In a flapping-wing linkage this link rocks through about 72 degrees on a fixed shoulder pin and guides a second pin exactly 56 mm away. Both pins are 5.95 mm and run in dry flanged bushes, 8 mm outside, with a 12 mm flange 1 mm thick and 5 mm of length below the flange. It is loaded only at its pins, with up to 180 N of push or pull when a wing is held in mid-stroke. The linkage is on view, the whole sculpture must stay light, and 72 are made a year.

With load only at the pins, the link sees plain tension and compression. A bar of 5 × 5 mm carries 180 N at 7 MPa, so strength doesn't decide the size; the bushes do.

Thickness is 5 mm, to seat the whole bush below its flange. The eyes are 12 mm across, like the flange, which gives the flange full support and leaves a 2 mm wall round the 8 mm bore. A 5 mm bar between them, with 3 mm blends, keeps it slender and light.

6061 plate cut by laser suits a flat shape with no bends. The laser leaves out the two bores. They are drilled and reamed to 8 H7 afterwards, both in one clamping on a mill, since the 56 mm between them sets the wing's path and a cut edge wouldn't hold a pressed bush. Reaming alone wouldn't do, as a reamer follows the hole it finds. Each bore has a 0.3 mm chamfer on both faces as a lead-in.

The model, in CadQuery:

```python
"""Lever."""

import math
import cadquery as cq

BAR = 56  # between the two pins
LEAD = 0.3  # lead-in chamfer
BUSH_OD = 8
LINK_T = 5
LINK_W = 5
EYE = 12
BLEND = 3  # radius where a bar meets an eye

# where the bar's sides run into an eye, from the eye's centre
neck = math.sqrt((EYE / 2) ** 2 - (LINK_W / 2) ** 2)

LEVER_HOLES = [(0, 0), (BAR, 0)]

blank = (
    cq.Workplane("XY", origin=(0, 0, -LINK_T / 2))
    .moveTo(neck, LINK_W / 2)
    .lineTo(BAR - neck, LINK_W / 2)
    .threePointArc((BAR + EYE / 2, 0), (BAR - neck, -LINK_W / 2))
    .lineTo(neck, -LINK_W / 2)
    .threePointArc((-EYE / 2, 0), (neck, LINK_W / 2))
    .close()
    .extrude(LINK_T)
    .edges("|Z")
    .fillet(BLEND)
)

link = (
    blank.faces(">Z")
    .workplane(origin=(0, 0, 0))
    .pushPoints(LEVER_HOLES)
    .hole(BUSH_OD)
)

# The rims of the holes
result = link.edges("%CIRCLE").filter(lambda e: e.IsClosed()).chamfer(LEAD)
```
